The axle stands still in a fork while a track's front wheel turns on it. Everything is symmetrical; distances are from the middle.

- **Bushes:** 30 mm bore, 5 to 25 mm out. They want 0.06 mm of play and a hard, smooth surface, in oil.
- **Collars:** 25 mm bore, pushed on from each end after the wheel is in place. They must sit tight and oil-tight, with their inner faces exactly 25.2 out. They end at 49.
- **Fork arms:** 24 mm bore, 49 to 63.5 out. A 6 mm pin through each arm, at 56, crosses the axle and keeps it from turning.

The track pulls the wheel back into the fork with up to 18 kN, and 26.3 kN in a blow. Mud reaches the ends. The yearly need is 500.

Bending settles the material. In a blow each arm carries 13.2 kN, centred 56 mm out. Just outside the bushes that makes 0.41 kN m, and the thinnest section there, 24.4 mm, sees 286 MPa before any notch effect. So the axle is 42CrMo4, turned, hardened and ground.

The diameters step down outward, so that each piece slides freely to its own seat:

- **Journal:** 29.94 mm, which gives the bushes their play. Its shoulders, 25.2 out, place the collars.
- **Collar seats:** 25.05 mm, a press fit that also keeps the oil in.
- **Ends:** 23.94 mm. The collars pass over them and over the pin holes without being scored.

A 2 mm taper leads each collar onto its seat. Beside each shoulder is a shallow relief with a 0.6 mm radius, where the grinding wheel runs out; without it the collar would not sit flat. The axle is 126 mm long, 0.5 short of each arm's outer face.

The model, in FreeCAD:

```python
"""Idler axle. The collars pass freely over its thinner ends and their pin holes."""

import math

import FreeCAD as App
import Part
from FreeCAD import Vector

LEAD_IN = 1
RUNNING_PLAY = 0.06
END_PLAY = 0.2
AXLE_D, JOURNAL_D, PRESS = 25, 30, 0.05  # the collars' fit, near H7/s6, also keeps the oil in
RELIEF_D, RELIEF_L, RELIEF_FLAT, RELIEF_R = 24.4, 3, 1.2, 0.6  # the grinding wheel runs out in it
CHAMBER_W = 10
BUSH_L = 18
BUSH_FLANGE_T = 2
HOUSING_DEPTH = 9
HOUSING_GAP = 3
COLLAR_L = 12
BUSH_SEAT = CHAMBER_W / 2 + BUSH_L
THRUST_OUT = BUSH_SEAT + BUSH_FLANGE_T
HUB_MOUTH = THRUST_OUT + HOUSING_DEPTH
COLLAR_MOUTH = HUB_MOUTH + HOUSING_GAP
COLLAR_OUT, SHOULDER_OUT = COLLAR_MOUTH + COLLAR_L, THRUST_OUT + END_PLAY
IDLER_AXLE_L = 126
IDLER_END_D = 24
IDLER_END_TAPER = 2
PIN_D = 6
PIN_OUT = 56


def make_axle(end, half):
    """The journal, and a seat for a collar on either side."""
    seat = (AXLE_D + PRESS) / 2
    journal = (JOURNAL_D - RUNNING_PLAY) / 2
    bevel = LEAD_IN / 2

    # The relief's round corner starts on the seat's surface, just off the shoulder
    centre_r = RELIEF_D / 2 + RELIEF_R
    angle = math.acos((centre_r - seat) / RELIEF_R)

    def corner(a, way):
        return Vector(centre_r - RELIEF_R * math.cos(a), 0,
                      way * (SHOULDER_OUT + RELIEF_R - RELIEF_R * math.sin(a)))

    def side(way):
        """The outline of one side, from the journal out to the axis."""
        shoulder = Part.makePolygon([
            Vector(journal, 0, way * (SHOULDER_OUT - bevel)),
            Vector(journal - bevel, 0, way * SHOULDER_OUT),
            Vector(seat, 0, way * SHOULDER_OUT),
            corner(angle, way),
        ])
        arc = Part.Arc(corner(angle, way), corner(angle / 2, way), corner(0, way)).toShape()
        outer = Part.makePolygon([
            corner(0, way),
            Vector(RELIEF_D / 2, 0, way * (SHOULDER_OUT + RELIEF_FLAT)),
            Vector(seat, 0, way * (SHOULDER_OUT + RELIEF_L)),
            Vector(seat, 0, way * (COLLAR_OUT - IDLER_END_TAPER)),
            Vector(end / 2, 0, way * COLLAR_OUT),
            Vector(end / 2, 0, way * (half - LEAD_IN)),
            Vector(end / 2 - LEAD_IN, 0, way * half),
            Vector(0, 0, way * half),
        ])
        return shoulder.Edges + [arc] + outer.Edges

    axis = Part.LineSegment(Vector(0, 0, half), Vector(0, 0, -half)).toShape()
    running = Part.LineSegment(Vector(journal, 0, bevel - SHOULDER_OUT),
                               Vector(journal, 0, SHOULDER_OUT - bevel)).toShape()
    profile = Part.Face(Part.Wire(side(1) + [axis] + side(-1)[::-1] + [running]))
    return profile.revolve(Vector(0, 0, 0), Vector(0, 0, 1), 360)


end, half = IDLER_END_D - RUNNING_PLAY, IDLER_AXLE_L / 2
axle = make_axle(end, half)
for way in (1, -1):
    pin_hole = Part.makeCylinder(PIN_D / 2, 2 * JOURNAL_D, Vector(0, -JOURNAL_D, way * PIN_OUT), Vector(0, 1, 0))
    axle = axle.cut(pin_hole)

result = axle
Part.show(result)
```
